The cruise motor of an electric drone needs a housing that joins it to the wing's front spar. From the housing's mouth, measured aft on the motor's axis, the 4 mm thick spar begins at 105 mm and has a 30.2 mm hole. The motor's metal mount is 52 mm across and brings a 48 mm spigot, 14 mm long, with three M3 threads round it at 7 mm from the mouth, 120° apart. A speed controller, 32 x 74 x 17 mm, has to lie inside on the axis, in the motor's cooling air. Beside the axis the spar is free to 50.5 mm, but for the tip of a 2.2 mm screw that stands 0.5 mm out of its front face, 45.5 mm to port and 2 mm above the axis. Motor and propeller weigh about 0.65 kg, 150 mm ahead of the spar, and see 4 g; torque peaks at 2.7 N m. Make 120 a year, for wet weather.

Space sets this part more than strength. At 4 g the drive brings about 3.8 N m to the spar, and a 54 mm tube with a 2 mm wall sees only 1 MPa from it. At 120 a year I print it in PA12, so tube, shelf and gussets come in one piece without a mould.

The mouth is bored to 48.2 mm for the spigot. The wall is 2.9 mm there, to take three countersunk heads, and thins to 2 mm behind.

A shelf 1.6 mm thick, its top 8.6 mm below the axis, carries the controller. The rear end is a 3 mm floor with a 30 mm spigot that centres the part in the spar. Its 26 mm bore lets air and leads through.

Two gussets, 8 mm thick, reach 50 mm to each side along the spar. They widen the glued face against sideways knocks and torque. A plain port gusset can't seat: over a 0.1 mm glue line it fouls the screw's tip by 0.4 mm. So that gusset's rear face has a notch 3 mm wide and 1 mm deep at the screw, which clears the tip by 0.6 mm. The notch is open at the gusset's top, where a round pocket would leave a wall of only 0.5 mm.

The part in FreeCAD (millimetres):

```python
"""Nose root.

The origin is the middle of the mouth; Z points forward, Y up and X to port.
FRONT_SPAR_Y, NOSE_MOUTH and CRUISE_ESC_Y are places along the aircraft, counted aft.
"""

import FreeCAD as App
import Part
from FreeCAD import Vector

SPAR = 4
FRONT_SPAR_Y = -192
NOSE_ROOT_D = 54
NOSE_MOUTH = -297
MOUNT_SPIGOT_D = 48
NOSE_PILOT = 30


def turned(*profile):
    """Revolves (r, z) points about Z."""
    points = [Vector(x, 0, z) for x, z in profile]
    face = Part.Face(Part.makePolygon(points + points[:1]))
    return face.revolve(Vector(0, 0, 0), Vector(0, 0, 1), 360)


CRUISE_ESC, CRUISE_ESC_Y = (32, 74, 17), -238  # in the nose root, in the air that comes through the motor
SUNK_HEAD = 6.72
NOSE_ROOT_L, MOUNT_SCREW_Z = FRONT_SPAR_Y - 0.1 - NOSE_MOUTH, 7


def mount_screws(radius):
    """Three places round the nose root, seen from its mouth; their z points out."""
    out = App.Placement(Vector(radius, 0, -MOUNT_SCREW_Z), App.Rotation(Vector(0, 1, 0), 90))
    return [App.Placement(Vector(0, 0, 0), App.Rotation(Vector(0, 0, 1), 90 + 120 * k)) * out for k in range(3)]


r, bore = NOSE_ROOT_D / 2, MOUNT_SPIGOT_D / 2 + 0.1
root = turned((bore + 0.5, 0), (r - 0.6, 0), (r, -0.6), (r, -NOSE_ROOT_L), (NOSE_PILOT / 2, -NOSE_ROOT_L), (NOSE_PILOT / 2, -NOSE_ROOT_L - SPAR),
              (NOSE_PILOT / 2 - 2, -NOSE_ROOT_L - SPAR), (NOSE_PILOT / 2 - 2, 3 - NOSE_ROOT_L), (r - 2, 3 - NOSE_ROOT_L), (r - 2, -24), (bore, -20), (bore, -0.5))

for hand in (1, -1):
    points = [Vector(hand * x, -4, z - NOSE_ROOT_L) for x, z in ((r - 1.9, 0), (50, 0), (50, 3), (r - 1.9, 30))]  # gussets
    gusset = Part.Face(Part.makePolygon(points + points[:1])).extrude(Vector(0, 8, 0))
    root = root.fuse(gusset).removeSplitter()

# notch for a screw's tip, open at the port gusset's top
root = root.cut(Part.makeBox(3, 5, 1, Vector(45.5 - 3 / 2, 2 - 5 / 2, -NOSE_ROOT_L)))

# shelf for the controller
shelf = Part.makeBox(47.4, 1.6, CRUISE_ESC[1],
                     Vector(-47.4 / 2, -CRUISE_ESC[2] / 2 - 0.9 - 1.6 / 2, NOSE_MOUTH - CRUISE_ESC_Y - CRUISE_ESC[1] / 2))
root = root.fuse(shelf).removeSplitter()

screw = Part.makeCylinder(1.7, 5, Vector(0, 0, -5)).multiFuse([
    Part.makeCone(0, SUNK_HEAD / 2, SUNK_HEAD / 2, Vector(0, 0, -SUNK_HEAD / 2)),
    Part.makeCylinder(SUNK_HEAD / 2, 1),
])
for place in mount_screws(r - 0.25):
    root = root.cut(screw.transformed(place.toMatrix()))

result = root.removeSplitter()
Part.show(result)
```
